Provide the friction surface for a holding brake's disc.

The disc is steel, 87 mm in diameter and 2 mm thick, with six 3 mm holes on a 77 mm circle. It is squeezed between a moving plate (46 to 110 mm diameter) and a fixed ring (66 to 93 mm diameter) by 456 N. Both faces rub.

- Hold at least 10 N m when new, with friction at its lowest.
- Spacers hold the fixed ring 9.8 mm from the face of the brake's magnet. The moving plate, which lies between them, takes 4.8 mm of that, and 0.2 mm must remain as the release gap, within about 0.04 mm.
- Allow 0.15 mm of wear in total.
- It mostly holds at standstill; emergency stops are rare. The surroundings reach 140 °C.
- 12,000 brakes are built a year.

The gap is only 0.2 mm, so the lined thickness has to be 9.8 − 4.8 − 0.2 = 4.8 mm with almost no spread. Two glued rings would add two glue lines to that sum. Instead a phenolic friction compound is pressed hot round the disc's rim in one piece and faced on both sides.

The ring runs from 70 to 92 mm diameter, inside both plates' faces. Its effective radius is 40.75 mm. At a friction of 0.28 it holds 2 × 0.28 × 456 N × 0.04075 m = 10.4 N m, and 14.9 N m at the usual 0.4. Pressure is 456 N / 2,800 mm² = 0.16 MPa.

Each side is 1.4 mm thick, far more than the wear. The compound wraps the rim by 2.5 mm and fills the six holes, so it is keyed to the disc as well as bonded.

The model, in FreeCAD:

```python
"""Brake lining. Moulded over the disc's rim and then faced on both sides, so no glue line enters the brake's gap."""

import FreeCAD as App
import Part
from FreeCAD import Vector
from math import cos, radians, sin

DISC_T = 2
LINED_T = 4.8
LINING_D, LINING_BORE, DISC_D, DISC_KEY_PCD, DISC_KEY_D, DISC_KEYS = 92, 70, 87, 77, 3, 6


def flat_ring(outer, inner, height):
    return Part.makeCylinder(outer / 2, height).cut(Part.makeCylinder(inner / 2, height))


def make_brake_disc():
    disc = Part.makeCylinder(DISC_D / 2, DISC_T)
    keys = []
    for i in range(DISC_KEYS):  # the lining keys through these
        angle = radians(i * 360 / DISC_KEYS)
        at = Vector(DISC_KEY_PCD / 2 * cos(angle), DISC_KEY_PCD / 2 * sin(angle), 0)
        keys.append(Part.makeCylinder(DISC_KEY_D / 2, DISC_T, at))
    return disc.cut(keys)


DISC_AT = (LINED_T - DISC_T) / 2

part = flat_ring(LINING_D, LINING_BORE, LINED_T)
part = part.cut(make_brake_disc().translated(Vector(0, 0, DISC_AT)))

result = part
Part.show(result)
```
